Design the head that joins a cylinder rod to a floating grip pad and holds the switch that senses it. Origin: centre of the rod's end face, z forward, bracket toward +x.

- Rod: 5.96 mm with 5 mm flats facing ±y, 2.5 mm long, M3 thread. M3 x 10 cap screw.
- Pad pins: 4 mm, at x = −9.5, y = ±5, in bushes of 5.5 mm outside diameter, 4 mm long. Their clips must bear at z = −3.52.
- Pad plate: underside at z = 11.8, to be stopped after 1.5 mm. Two springs, 7.6 mm inside, seat at z = 4.
- Switch: 6.4 x 19.8 x 9.7 mm, centred at x = −21.4. M2 x 10 screws at y = ±4.75, z = 1.5. Terminals point down.
- Guide strip: 1.52 mm sheet flat against z = −2, M2 screws at x = −4, y = ±7.5.
- Limits: x below 8.5, width 30. The pad's rim comes down to z = 9.5.
- Load: 66 N anywhere on a 35 x 30 mm pad.
- 3,000 yearly.

The pins must slide without jamming, so their bores have to be parallel. I mill the carrier from 6061 bar and ream both bores in one set-up.

It is a channel 33 x 26 x 10 mm with 1.8 mm side walls and a 6 mm floor. The floor puts the spring seats at the right height, leaves 4 mm under the M3 head above the rod's socket, and has room for the switch's M2 threads. The socket is 2 mm deep with flats, so the head is centred and keyed.

Two 7.2 mm posts fit inside the springs. Their tops stop the plate, so clamping force goes straight into the floor, and the switch bears only the small force of its plunger. Below the floor they run on as one keel, 1.52 mm high. That makes each bore 13.8 mm long with a bush at both ends, gives the clips their face, and locates the strip.

The switch's bay is open below for its terminals.

The model, in OpenSCAD:

```openscad
// Switch carrier. A channel with two guide posts on its floor; the floor's underside is z = 0, and the rod axis is its origin. The rod's end face, the brief's z = 0, is at z = 2 here.

$fn = 96;
eps = 0.01;

FLOAT = 1.5;  // travel of the pad on the carrier
LEAD_IN = 0.3;
M2 = 2;
M2_PITCH = 0.4;
M3_CLEAR = 3.4;
BODY_W = 17;
BODY_L = 32.5;
ROD_D = 6;
ROD_PLAY = 0.04;
ROD_OUT = 8.2;  // its end lies in the carrier
ROD_FLATS = 5;
ROD_END_Z = BODY_L + ROD_OUT;
SHEET = 1.52;
STRIP_SCREWS = [for (side = [-1, 1]) [-4, side * 7.5]];
SWITCH_W = 6.4;
SWITCH_PITCH = 9.5;
HEAD_INSET = 0.5;  // carrier and pad are about flush with the mounting face; they end this far inside it, so that they pass a long bracket
CARRIER_X0 = -25;
CARRIER_X1 = BODY_W / 2 - HEAD_INSET;
CARRIER_W = 26;
CARRIER_H = 10;
CARRIER_WALL = 1.8;
CARRIER_R = 1.5;
SWITCH_SUNK = 0.4;
// the floor, its low end, and the corners of the switch's bay
FLOOR_T = 6;
SILL_X = 4.5;
SILL_T = 2;
SILL_R = 2.5;
BAY_R = 1.25;
// centres the rod's end and holds it by its flats
SOCKET_L = 2;
SOCKET_PLAY = 0.1;
SOCKET_R = 1.25;
SWITCH_SCREW_Z = 3.5;
SWITCH_THREAD_L = 4.3;
SWITCH_DRILL_L = 5;
CARRIER_L = CARRIER_X1 - CARRIER_X0;
CHANNEL_W = CARRIER_W - 2 * CARRIER_WALL;
CARRIER_Z = ROD_END_Z - SOCKET_L;
SWITCH_FACE_X = CARRIER_X0 + SWITCH_SUNK;
BAY_X = SWITCH_FACE_X + SWITCH_W;
PAD_L = 35;
PAD_X = CARRIER_X1 - PAD_L / 2;
PAD_GAP = 3;
PAD_LIP_T = 0.8;
PAD_Z = CARRIER_Z + CARRIER_H + PAD_GAP;
PLATE_Z = PAD_Z + PAD_LIP_T;
GUIDE_PITCH = 10;
POST_D = 7.2;
GUIDES = [for (side = [-1, 1]) [PAD_X, side * GUIDE_PITCH / 2]];
KEEL_H = SHEET;  // the posts run on under the floor as one keel
BUSH_D = 5.5;
POST_H = PLATE_Z - FLOAT - CARRIER_Z;

middle = (CARRIER_X0 + CARRIER_X1) / 2;

module rounded_rect(l, w, r) {
    offset(r = r) square([l - 2 * r, w - 2 * r], center = true);
}

module side_view() {
    hull() {
        translate([CARRIER_X0, 0]) square([CARRIER_L, CARRIER_H - CARRIER_R]);
        translate([CARRIER_X0, 0]) square([CARRIER_L - CARRIER_R, CARRIER_H]);
        translate([CARRIER_X1 - CARRIER_R, CARRIER_H - CARRIER_R]) circle(CARRIER_R);
    }
}

module body() {
    intersection() {
        translate([middle, 0, -eps])
            linear_extrude(CARRIER_H + 2 * eps)
                rounded_rect(CARRIER_L, CARRIER_W, CARRIER_R);
        rotate([90, 0, 0])
            linear_extrude(2 * CARRIER_W, center = true) side_view();
    }
}

// channel, its low end, and the open bay for the switch
module channel() {
    translate([middle - CARRIER_L / 2 - eps, -CHANNEL_W / 2, FLOOR_T])
        cube([CARRIER_L + 2 * eps, CHANNEL_W, CARRIER_H]);
    translate([SILL_X + CARRIER_L / 2, 0, SILL_T])
        linear_extrude(CARRIER_H) rounded_rect(CARRIER_L, CHANNEL_W, SILL_R);
    translate([BAY_X - CARRIER_L / 2, 0, -eps])
        linear_extrude(CARRIER_H + 2 * eps) rounded_rect(CARRIER_L, CHANNEL_W, BAY_R);
}

module post() {
    hull() {
        cylinder(d = POST_D, h = POST_H - LEAD_IN);
        cylinder(d = POST_D - 2 * LEAD_IN, h = POST_H);
    }
}

module keel() {
    hull()
        for (p = GUIDES) translate([p.x, p.y, -KEEL_H]) {
            cylinder(d = POST_D - 2 * LEAD_IN, h = KEEL_H + 1);
            translate([0, 0, LEAD_IN]) cylinder(d = POST_D, h = KEEL_H + 1 - LEAD_IN);
        }
}

// seat of a bush, with a lead-in at both ends
module bush_seat() {
    wide = BUSH_D + 2 * (LEAD_IN + eps);
    translate([0, 0, -KEEL_H - eps]) {
        cylinder(d = BUSH_D, h = KEEL_H + POST_H + 2 * eps);
        cylinder(d1 = wide, d2 = BUSH_D, h = LEAD_IN + eps);
    }
    translate([0, 0, POST_H - LEAD_IN])
        cylinder(d1 = BUSH_D, d2 = wide, h = LEAD_IN + eps);
}

// socket for the rod's end
module socket() {
    l = ROD_D - ROD_PLAY + SOCKET_PLAY;
    w = ROD_FLATS + SOCKET_PLAY;
    translate([0, 0, -eps])
        linear_extrude(SOCKET_L + eps) rounded_rect(l, w, SOCKET_R);
    hull() {
        translate([0, 0, -eps])
            linear_extrude(eps)
                rounded_rect(l + 2 * LEAD_IN, w + 2 * LEAD_IN, SOCKET_R + LEAD_IN);
        linear_extrude(LEAD_IN) rounded_rect(l, w, SOCKET_R);
    }
}

module screw_holes() {
    translate([0, 0, -eps]) {
        cylinder(d = M3_CLEAR, h = FLOOR_T + 2 * eps);
        for (p = STRIP_SCREWS)
            translate(p) cylinder(d = M2, h = FLOOR_T + 2 * eps);
    }
    for (side = [-1, 1])
        translate([BAY_X - eps, side * SWITCH_PITCH / 2, SWITCH_SCREW_Z])
            rotate([0, 90, 0]) {
                cylinder(d = M2, h = SWITCH_THREAD_L + eps);
                cylinder(d = M2 - M2_PITCH, h = SWITCH_DRILL_L + eps);
            }
}

module carrier() {
    difference() {
        union() {
            difference() {
                body();
                channel();
            }
            // posts and keel, with the seats of the bushes
            for (p = GUIDES) translate(p) post();
            keel();
        }
        for (p = GUIDES) translate(p) bush_seat();
        socket();
        screw_holes();
    }
}

carrier();
```
